One end of a lid's hinge pin has to be carried and locked beside a hinge base, on a benchtop unit built 60 times a year. With the pin's axis as datum, y to the rear and z up, the part bolts to the base's flat side, which spans y -6 to 18 and z -18 to -8 (its top falls to -11 at the rear), by two M4 screws into threads at (0, -13.5) and (12, -13.5); a mounting ring lies at z -18 and ends at y 18, and the lid's rim sweeps past in front and above, no nearer than 14 mm to the axis. The pin has a 5.95 mm shank that ends in a shoulder 3 mm beyond the base's side, followed by 7 mm of M4 thread with a 2 mm relief, and it pulls upward with up to 400 N when someone pushes the open lid back.

The load should reach the cheek through the pin's smooth shank, never through its thread. So the M4 thread is counterbored to 6 mm for the first 3 mm. The shank's end has a 0.5 mm chamfer, so it bears there over 2.5 mm, at 400 / (6 × 2.5) = 27 MPa, little for 6061-T6, and the thread behind it only keeps the pin in.

A thickness of 10 mm leaves 7 mm of thread behind the counterbore, room for all of the pin's tip. The two fixing holes are 4.5 mm clearance holes.

The outline starts 0.5 mm above the mounting ring, so the cheek is located by the base alone, and ends flush with the ring at the rear. Its upper corners are cut back to within 9.5 mm of the axis, well inside the lid rim's sweep, with 5 mm of metal left above the counterbore. It is milled from plate, tumbled and anodised.

The part in FreeCAD (millimetres):

```python
"""Tapped cheek. The pin's shank bears in the counterbore, so that its thread only keeps it in.

Built round the pin's axis: x to the rear, y up, z along the pin. The face at z = 10 lies on the base.
"""

import FreeCAD as App
import Part
from FreeCAD import Vector

CLEAR = {3: 3.4, 4: 4.5, 5: 5.5}  # clearance holes
PIN_BORE = 6
PIN_SEAT = 3
PIN_THREAD = 4
CHEEK_T = 10
CHEEK = [(-6, -17.5), (18, -17.5), (18, -6), (5, 8), (-2, 8), (-6, 3)]  # to the rear and up from the pin
CHEEK_SCREWS = [(0, -13.5), (12, -13.5)]


def make_cheek(bore=PIN_BORE):
    points = [Vector(x, y, 0) for x, y in CHEEK]
    profile = Part.Face(Part.makePolygon(points + points[:1]))
    cheek = profile.extrude(Vector(0, 0, CHEEK_T))
    holes = [Part.makeCylinder(bore / 2, CHEEK_T)]
    for x, y in CHEEK_SCREWS:
        holes.append(Part.makeCylinder(CLEAR[4] / 2, CHEEK_T, Vector(x, y, 0)))
    return cheek.cut(holes)


seat = Part.makeCylinder(PIN_BORE / 2, PIN_SEAT, Vector(0, 0, CHEEK_T - PIN_SEAT))

result = make_cheek(PIN_THREAD).cut(seat)
Part.show(result)
```
